The ram of a bench press needs a guard round its front and sides that the operator can see through. Heights are from the bench, x is out from the column's face, y from the ram's middle.

Inside it, the ram is 24 mm wide and reaches to x 108.5; its underside rests at height 73.5. Two guides on the column reach out to x 10 and y ±21. The column is 84 wide and has an M5 thread at y ±35.5, height 73.5, on each side. Connectors of different heights pass underneath, so the lower edge must be adjustable from 38.5 to about 60 and then stay put. Above, the press head begins at 146.

Somebody will lean on the nose; reckon with 100 N. There is some oil mist. Quantity: 500 a year.

One strip of clear polycarbonate, 3 thick and 58 high, makes the whole guard. It doesn't shatter when knocked, and it bends hot over a form, so no mould is needed. The laser cuts the strip, and the charred edges are milled off afterwards.

In plan it is a hat: 49 wide outside, which leaves 0.5 beside the guides, and 116 deep, which leaves 4.5 in front of the ram. Flanges run out to the column's edges. The inner bend radius is 3, equal to the thickness.

Each flange has a slot 5.5 wide with 30 of travel. The slots would let the lower edge go from 30.5 to 60.5, which covers the range asked. They are milled after bending, because a hot bend doesn't hold their distance well enough.

The weak spot is the long overhang on two screws. I estimate that the nose sags about 8 under 100 N; this is still to be tested.

The model, in build123d:

```python
"""Guard. The origin lies on the column's face, at the guard's lower edge."""

from build123d import *

CLEAR = {3: 3.4, 4: 4.5, 5: 5.5, 6: 6.6, 8: 9}  # ISO 273 medium
COLUMN_FRONT = -50
COLUMN_W = 84
PLATE_T = 13
SIDE_Y = (COLUMN_W - PLATE_T) / 2
GUARD_T, GUARD_W, GUARD_FRONT, GUARD_H, GUARD_Z, GUARD_R = 3, 49, 66, 58, 58.5, 3
GUARD_SLOT_Z = 86.5
GUARD_TRAVEL = 30

reach, outer, inner = GUARD_FRONT - COLUMN_FRONT, GUARD_W / 2, GUARD_W / 2 - GUARD_T
bends = {(0, inner): GUARD_R + GUARD_T, (GUARD_T, outer): GUARD_R, (reach, outer): GUARD_R + GUARD_T, (reach - GUARD_T, inner): GUARD_R}
with BuildPart() as guard:
    with BuildSketch() as plan:
        Polygon((reach, 0), (reach, outer), (GUARD_T, outer), (GUARD_T, COLUMN_W / 2), (0, COLUMN_W / 2), (0, inner), (reach - GUARD_T, inner), (reach - GUARD_T, 0), align=None)
        for corner, radius in bends.items():
            fillet(plan.vertices().sort_by_distance(corner)[0], radius)
        mirror(about=Plane.XZ)
    extrude(amount=GUARD_H)
    with BuildSketch(Plane.YZ), Locations(*[(j * SIDE_Y, GUARD_SLOT_Z - GUARD_Z) for j in (-1, 1)]):
        SlotCenterToCenter(GUARD_TRAVEL, CLEAR[5], rotation=90)
    extrude(amount=GUARD_T, mode=Mode.SUBTRACT)

result = guard.part
```
